The right forearm of a toy robot closes with this half, on the side that faces the body. It must take the screws, press the elbow's friction ring and limit the hand's turning. Yearly need: 100,000.

All sizes start at the elbow's axis on the seam plane.
- The outer half has a 1.5 mm lip, set 1.05 in from the outside, and two places for 2.6 mm screws: the end of a 5.85 mm journal on the elbow's axis, 4.6 inside the seam, and a boss 44 below, at the seam.
- A 6 × 2 rubber ring on that journal must be squeezed to 1.6 against the elbow's hub, whose face lies 3 inside the seam.
- The elbow's barrel is 12.6 wide and 25 across, centred on the seam. Round its hub it is hollow, 21.2 across and open toward this half.
- The hand has a 10 mm neck and a 14.6 mm flange from 63.5 to 61.8 below, with an 8 × 2 ring above it, squeezed to 1.7. A lug on the flange, 4 wide, 1.4 thick along the wrist's axis and reaching 9.3 from it, points outward at rest. The hand turns 90° each way.

A child can twist the hand with 0.45 N m.

Both screws enter here, because this side faces the body and hides them. Their heads sink into 5.4 mm wells with 1.8 mm floors.

The elbow's well stands in a 9.6 mm post that ends 4.6 mm inside the seam. There it meets the journal and squeezes the ring to 1.6 mm, so one screw both closes the joint and sets its friction. The cheek keeps 0.2 mm off the barrel.

At the wrist a shelf presses the other ring. Two ribs, 1.4 mm thick, stop the hand. Their ends lie 2.1 mm inside the seam, so the lug's flank meets one of them after 90°. A twist of 0.45 N m gives 54 N at 8.4 mm radius. It pushes along the rib's length into the wall, where the rib is stiffest, and bears with about 27 MPa. ABS yields at about 42.

A rebate takes the outer half's lip. Wells, post and ribs all draw across the seam, so the shell is injection moulded without a slide.

CAD program (FreeCAD, mm):

```python
"""Forearm inner right."""

import math
import FreeCAD as App
import Part
from FreeCAD import Vector

FOREARM = 66
WALL = 2
DRAFT = 0.6
LEAN = 0.05  # draft of the skins where they leave a seam
LIP = 1.5  # height of the lip along a seam
PLAY = 0.15  # a side, at journals
REACH = 44  # ribs and posts start this far from the seam, and the skin trims them
LEVEL = App.Placement()
SIDE = App.Placement(Vector(), App.Rotation(Vector(1, 1, 1), 120))  # seam of the forearm: x along Y, y along Z, normal +X
FOREARM_ROWS = [((-3, -10, -17), -15, 12, 11, 11), ((-8, -15, -21), -18, 14.5, 16, 16), (-32, -19, 17, 18.3, 18.8),
                (-48, -18.5, 18, 19.4, 19.4), (-59, -16.5, 16.5, 17.6, 17.6), (-65.7, -12, 12, 12, 12)]
ELBOW_GAP = 6.5
ELBOW_CHEEK = [(ELBOW_GAP, 13.5, 19), (15, 13.2, 16), (19.5, 10.5, 10.5)]
SCREW = 2.6
WELL = 5.4
SEAT = 1.8  # a well's floor
FOREARM_SCREWS = [(0, 0, -4.6), (0, -44, 0)]
SQUEEZED = 1.7
ELBOW_RING = 6
WRIST_RING = 8
FLANGE = 1.8
WRIST_D, WRIST_FLANGE, WRIST_LUG = 10, 14.6, (2, 9.3)
WRIST_SEAT = 2.45


def eased(line, soft, closed):
    """Poles of the parabolas that round a polyline's corners over soft mm, or wholly if soft is None."""
    poles, legs = [], list(zip(line, line[1:] + line[:closed]))
    for k, (a, b) in enumerate(legs):
        step = (b - a) * (min(soft / (b - a).Length, 0.4) if soft else 0.5)
        start = a if k == 0 and not closed else a + step
        end = b if k == len(legs) - 1 and not closed else b - step
        poles += [start, (start + end) * 0.5, end, b] if soft else [start if k == 0 else end, b]
    return poles + poles[:1] if closed else poles[:-1]


def curve(poles):
    edges = []
    for k in range(0, len(poles) - 2, 2):
        bezier = Part.BezierCurve()
        bezier.setPoles(poles[k:k + 3])
        edges.append(bezier.toShape())
    return Part.Wire(edges)


def straight(poles, to):
    return poles + [(poles[-1] + to) * 0.5, to]


def patch(rows):
    """A face on three by three poles."""
    surface = Part.BezierSurface()
    surface.increase(2, 2)
    for i, row in enumerate(rows):
        for j, pole in enumerate(row):
            surface.setPole(i + 1, j + 1, pole)
    return surface.toShape()


def lofted(sections, soft):
    """The solid through closed sections, rounded from one to the next."""
    columns = [eased(list(column), soft, False) for column in zip(*sections)]
    faces = [patch([column[i:i + 3] for column in columns[j:j + 3]]) for i in range(0, len(columns[0]) - 2, 2)
             for j in range(0, len(columns) - 2, 2)]
    skin = Part.makeCompound(faces + [Part.Face(curve(sections[0])), Part.Face(curve(sections[-1]))])
    skin.sewShape()
    return Part.makeSolid(skin.Shells[0])


def inset(net, wall, closed):
    """A net of points moved inward by wall; its rows run anticlockwise about the way from one to the next."""
    def legs(line, k, closed):
        return [(line[(i + 1) % len(line)] - line[i]).normalize() for i in (k - 1, k) if closed or 0 <= i < len(line) - 1]

    def moved(i, j):
        normals = [a.cross(b).normalize() for a in legs(net[i], j, closed) for b in legs([row[j] for row in net], i, False)]
        mean = sum(normals, Vector()).normalize()
        return net[i][j] - mean * (wall * len(normals) / sum(mean.dot(n) for n in normals))

    return [[moved(i, j) for j in range(len(row))] for i, row in enumerate(net)]


def past(wall):
    """How far a body runs on past its seam."""
    return LIP + 1 if wall >= WALL else 0.3 + wall / 5


def outward(row):
    """Points of the inner half, whose levels count outward from the seam."""
    return [SIDE.multVec(Vector(p.x, p.y, -p.z)) for p in row]


def stack(levels, wall=0, soft=None):
    """A body through outlines that lie one above the other; with wall, the room inside it."""
    net = inset([[Vector(u, v, level) for u, v in points] for level, points in levels], wall, True)
    for k, level in ((0, levels[0][0] - past(wall)), (-1, levels[-1][0] - wall)):
        net[k] = [Vector(p.x, p.y, level) for p in net[k]]
    return lofted([eased(outward(row), soft, True) for row in net], soft)


def limb_net(side, rows, wall, beyond, full=0.42):
    """full: 0.42 is an ellipse."""
    net = []
    for along, u0, u1, *sizes in rows:
        v0, v, v1 = along if isinstance(along, tuple) else (along,) * 3
        high = sizes[side > 0]
        band, bevel = full * high, (1 - full) * (u1 - u0) / 2
        corners = [(u1, v1, 0), (u1 - LEAN * band, v1, band), (u1 - bevel, v, high), (u0 + bevel, v, high),
                   (u0 + LEAN * band, v0, band), (u0, v0, 0)]
        net.append([Vector(*corner) for corner in corners])
    ends, net = (net[0], net[-1]), inset(net, wall, False)
    for row in net:
        for j in (0, -1):
            row[j] = Vector(row[j].x, row[j].y, -beyond)
    for k, way, (a, *_, b) in zip((0, -1), (-1, 1), ends):  # the flat ends, with their draft
        net[k] = [Vector(p.x, a.y + (b.y - a.y) * (p.x - a.x) / (b.x - a.x) + way * (wall + (p.z - a.z) * LEAN / 4), p.z) for p in net[k]]
    return net


def limb(rows, wall=0):
    """The inner half of a limb, through rows from the top down; with wall, the room inside it."""
    sections = [eased(outward(row), None, False) for row in limb_net(-1, rows, wall, past(wall))]
    return lofted([straight(poles, poles[0]) for poles in sections], None)


def limb_rim(rows, wall):
    """The limb's outline on the seam, wall further in."""
    net = limb_net(1, rows, wall, 0)
    down, up = (eased([SIDE.multVec(Vector(row[j].x, row[j].y, 0)) for row in net], None, False) for j in (0, -1))
    return Part.Face(curve(straight(straight(down, up[-1]) + up[-2::-1], down[0])))


def turned(plane, at, *steps):
    """A round body about the plane's normal through at: (diameter, level) from one end to the other."""
    points = [Vector(0, 0, steps[0][1]), *(Vector(d / 2, 0, level) for d, level in steps), Vector(0, 0, steps[-1][1])]
    body = Part.Face(Part.makePolygon(points + points[:1])).revolve(Vector(0, 0, 0), Vector(0, 0, 1), 360)
    place = plane * App.Placement(Vector(at[0], at[1], 0), App.Rotation(Vector(0, 0, 1), 37))
    return body.transformed(place.toMatrix())


def post(plane, at, d, tip, root, draft=DRAFT):
    """A round post or hole, d across at its tip and wider by its draft toward its root."""
    return turned(plane, at, (d, tip), (d + 2 * abs(root - tip) * math.tan(math.radians(draft)), root))


def grown(corners, by):
    """An anticlockwise polygon with every side moved outward."""
    normals = [Vector(b[1] - a[1], a[0] - b[0], 0).normalize() for a, b in zip(corners, corners[1:] + corners[:1])]
    return [tuple(Vector(p[0], p[1], 0) + (m + n) * (by / (1 + m.dot(n))))[:2]
            for p, m, n in zip(corners, normals[-1:] + normals, normals)]


def round_pad(corners, root, tip, soft=None, draft=DRAFT):
    """A prism on a polygon with rounded corners, which narrows by its draft from root to tip."""
    shrunk = grown(corners, -abs(tip - root) * math.tan(math.radians(draft)))
    return Part.makeLoft([curve(eased([SIDE.multVec(Vector(u, v, level)) for u, v in points], soft, True))
                          for points, level in ((corners, root), (shrunk, tip))], True, True)


def polar(radius, angle, at=(0, 0)):
    return at[0] + radius * math.cos(math.radians(angle)), at[1] + radius * math.sin(math.radians(angle))


def cheek(levels, z):
    """Outlines of a hinge's cheek: round above its axis, and running down into its limb."""
    return [(level, [polar(r / math.cos(math.pi / 8), 22.5 + 45 * k, (0, z))
                     for k in range(-1, 5)] + [(-0.6 * r, z - down), (0.6 * r, z - down)]) for level, r, down in levels]


def rib(u0, u1, v0, v1, tip, root):
    """A rib or block of that size at its tip, thicker by its draft toward the wall."""
    more = abs(root - tip) * math.tan(math.radians(DRAFT))
    wedge = Part.makeWedge(v0 - more, root, u0 - more, u0, v0, v1 + more, tip, u1 + more, u1, v1)
    return wedge.rotated(Vector(0, 0, 0), Vector(1, 1, 1), 240)  # its y along X, its z along Y


def wells(screws, flare=1.2):
    """The wells that sink the heads, each with the hole in its floor."""
    return [turned(SIDE, (u, v), (SCREW + 0.3, meet + 0.3), (SCREW + 0.3, meet - SEAT), (WELL, meet - SEAT),
                   (WELL + flare, meet - 56)) for u, v, meet in screws]


def half_shell(inside):
    """The inner half of the shell: its skin less its room, with what stands inside it, and the rebate for a lip."""
    room = forearm_skin(WALL)
    for solid in inside:
        room = room.cut(solid)
    shell = forearm_skin().cut(Part.makeBox(10, 60, 100, Vector(0, -30, -80)))
    rebate = limb_rim(FOREARM_ROWS, WALL / 2).cut(limb_rim(FOREARM_ROWS, WALL + 0.7))
    shell = shell.cut(rebate.extrude(Vector(-LIP - 0.2, 0, 0)))
    return shell.cut(room)


def forearm_skin(wall=0):
    return limb(FOREARM_ROWS, wall).fuse(stack(cheek(ELBOW_CHEEK, 0), wall, 4)).removeSplitter()


def mouth(levels, z):
    """The gap between a hinge's cheeks."""
    (gap, outline), *_ = cheek(levels, z)
    return round_pad(grown(outline, 0.4), 3, -gap, 4)


def forearm_openings():
    return [mouth(ELBOW_CHEEK, 0), turned(LEVEL, (0, 0), (WRIST_D + 2 * PLAY, -FOREARM - 1), (WRIST_D + 2 * PLAY, 3 - FOREARM),
                                          (WRIST_RING + 2 * PLAY, 5 - FOREARM), (WRIST_RING + 2 * PLAY, 9 - FOREARM))]


def make_forearm_inner_right():
    meet, shelf = FOREARM_SCREWS[0][2], WRIST_SEAT + FLANGE + SQUEEZED - FOREARM
    inside = [post(SIDE, (u, v), WELL + 2.8, level, -REACH) for u, v, level in FOREARM_SCREWS[1:]]
    inside.append(rib(-20, 20, shelf + 0.05, shelf + 1.3, -0.1, -20))
    # the wrist's stops
    inside += [rib(y, y + 1.4, 1 - FOREARM, shelf + 0.5, -WRIST_LUG[0] - 0.1, -20)
               for y in (WRIST_FLANGE / 2 + 0.4, -WRIST_FLANGE / 2 - 1.8)]
    shell = half_shell(inside)
    for opening in forearm_openings():
        shell = shell.cut(opening)
    floor = 1 - ELBOW_CHEEK[-1][0]
    shell = shell.fuse(post(SIDE, (0, 0), ELBOW_RING + 3.6, meet, floor)).removeSplitter()
    for well in wells(FOREARM_SCREWS):
        shell = shell.cut(well)
    return shell


result = make_forearm_inner_right()
Part.show(result)
```
